Bottom crosspiece of a mast's inner stage: the lift ram stands on it and two chains hoist the stage by it. x from the centre, y aft from the rails' front, z up from the floor with the mast lowered.

- Rails: rear flanges at y 90, x 180 to 220 each side; weld here.
- Ram: 60 diameter, at x 0, y 130, foot at z 175, held from below by an M12 screw.
- Chain anchors: M12 studs at x ±116.7, y 99.4, nuts above and below.
- At relief pressure the ram pushes down with 25.5 kN and each chain pulls up with 6.8 kN.
- In front, the carriage reaches y 105 at x 22 to 54 each side, with a notch back to y 94 for the ram between them, and y 76 at x 160 to 175.
- Behind, the stage passes a fixed crossbar that fills everything beyond y 170, and beyond y 125 outside x 193.
- 120 a year.

This is a short beam loaded in the middle. At relief pressure the rails take 5.95 kN a side at about x 197, and the chains 6.8 kN at 116.7, which gives 1.97 kN m at the ram. I use S355 plate 50 thick, flame-cut. Between y 110 and 165 the section is 55 wide, less the 13.5 hole: 41.5 x 50² / 6 = 17,300 mm³, so 114 MPa against a yield of 335 at this thickness.

The outline follows the neighbours. The front edge stands back at y 110 in the middle, 5 behind the carriage, and comes forward to y 80 round the chain studs. The rear edge stops at y 165, and the body at x 188, each 5 from the crossbar. Only the two arms, 18 wide at their tips, go on to x 214, to be welded to the rails.

CAD program (CadQuery, mm):

```python
"""Ram seat. The inner mast's bottom tie: it carries the central ram and anchors the long chains.
z = 0 is its underside, which lies at z 125 in the brief."""

import math
import cadquery as cq

SIDES = (-1, 1)
CLEAR = {3: 3.4, 4: 4.5, 5: 5.5, 6: 6.6, 8: 9, 10: 11, 12: 13.5, 16: 17.5}
SPACER_T = 4
RAIL_D = 90
INNER_X = 220
OUTER_Y = 30
OUTER_REAR = OUTER_Y + RAIL_D
BRACE_Y = 170
SEAT_T = 50
RAM_Y = 130
LINK = 12.7
TOP_WRAP = 12
TOP_R = LINK / 2 / math.sin(math.pi / 2 / TOP_WRAP)
TOP_AXIS = (148, 2009)
BEARING_W = 20.6
HANGER_X = 131
TOP_CHAIN_X = HANGER_X - SPACER_T - BEARING_W / 2


def both(half):
    """The corners of an outline's right half, followed by their mirror images."""
    return [*half, *[(-x, y) for x, y in reversed(half)]]


TIE_ARM = [(INNER_X - 6, RAIL_D), (INNER_X - 6, RAIL_D + 18), (INNER_X - 32, OUTER_REAR + 2)]
SHARP_X = (152, INNER_X - 6)

seat = (
    cq.Workplane("XY")
    .polyline(both([(62, 110), (88, 80), (142, 80), (152, RAIL_D), *TIE_ARM, (TIE_ARM[-1][0], BRACE_Y - 5)]))
    .close()
    .extrude(SEAT_T)
)
seat = (
    seat.edges("|Z")
    .edges("not >Y")
    .filter(lambda e: round(abs(e.Center().x)) not in SHARP_X)
    .fillet(10)
)
seat = seat.edges("|Z").edges(">Y").fillet(15)
seat = (
    seat.faces(">Z")
    .workplane(origin=(0, 0, SEAT_T))
    .pushPoints([(0, RAM_Y), *[(s * TOP_CHAIN_X, TOP_AXIS[0] - TOP_R) for s in SIDES]])
    .hole(CLEAR[12])
)

result = seat
```
